The middle of a fan's front guard needs a bright cover that hides the weld plate. That plate is a steel disc, 75.6 mm across and 1 mm thick, lying on twelve 2 mm wires that run outward every 30 degrees and are welded to its back. The nearest turn of the grille's spiral leaves about 85 mm free across the centre. The cover has to stay on for good without any visible fixing, must not rattle when the motor runs, and carries no load beyond a touch of the hand. It is the first thing a buyer sees, indoors, and 50,000 are needed a year.

With nothing allowed to show on the front, the fixing has to reach round the plate's edge. I make a shallow cup, 77 mm across and 7 mm high, whose skirt just clears the plate and stands on the wires. Four tabs, 8 mm wide, fold in behind the plate and hook it by about 3 mm. The wires are 30 degrees apart, so the tabs go midway between them. Folded tight, they pull the skirt down on the wires, which stops it from rattling.

Low-carbon DC01 steel, 0.5 mm thick, draws easily and still folds by hand tool or press. The face is flat with a 3 mm rounded edge, then slopes out to the skirt. It is blanked, cupped and trimmed to the tabs, then chromed while the tabs are still straight, so the finished cover only has to be set in place and folded.

The part in CadQuery (millimetres):

```python
"""Badge."""

import cadquery as cq

BADGE_R = 38.5
BADGE_T = 0.5
BADGE_H = 7
# a third number rounds that corner
BADGE_PROFILE = [(0, BADGE_H), (33.5, BADGE_H, 3), (BADGE_R, 2.5, 2), (BADGE_R, 0)]
TABS = 4
TAB_W = 8
TAB_L = 4

tip = BADGE_R - TAB_L  # its skirt stands on the ribs, and its tabs fold behind the centre plate

badge = (
    cq.Workplane("XZ")
    .polyline([(0, 0)] + [p[:2] for p in BADGE_PROFILE])
    .close()
    .revolve(360, (0, 0, 0), (0, 1, 0))
    .edges("%CIRCLE")
    .filter(lambda e: abs(e.Center().z - BADGE_PROFILE[2][1]) < 0.01)
    .fillet(BADGE_PROFILE[2][2])
    .faces(">Z")
    .edges()
    .fillet(BADGE_PROFILE[1][2])
    .faces("<Z")
    .shell(-BADGE_T)
)

tabs = (
    cq.Workplane("XY")
    .circle(BADGE_R)
    .circle(tip)
    .extrude(-BADGE_T)
    .faces("<Z")
    .edges(cq.selectors.RadiusNthSelector(-1))
    .fillet(0.4)
    .intersect(
        cq.Workplane("XY")
        .polarArray(BADGE_R, 0, 360, TABS)
        .rect(3 * TAB_L, TAB_W)
        .extrude(-2 * TAB_L)
    )
)

result = badge.union(tabs)
```
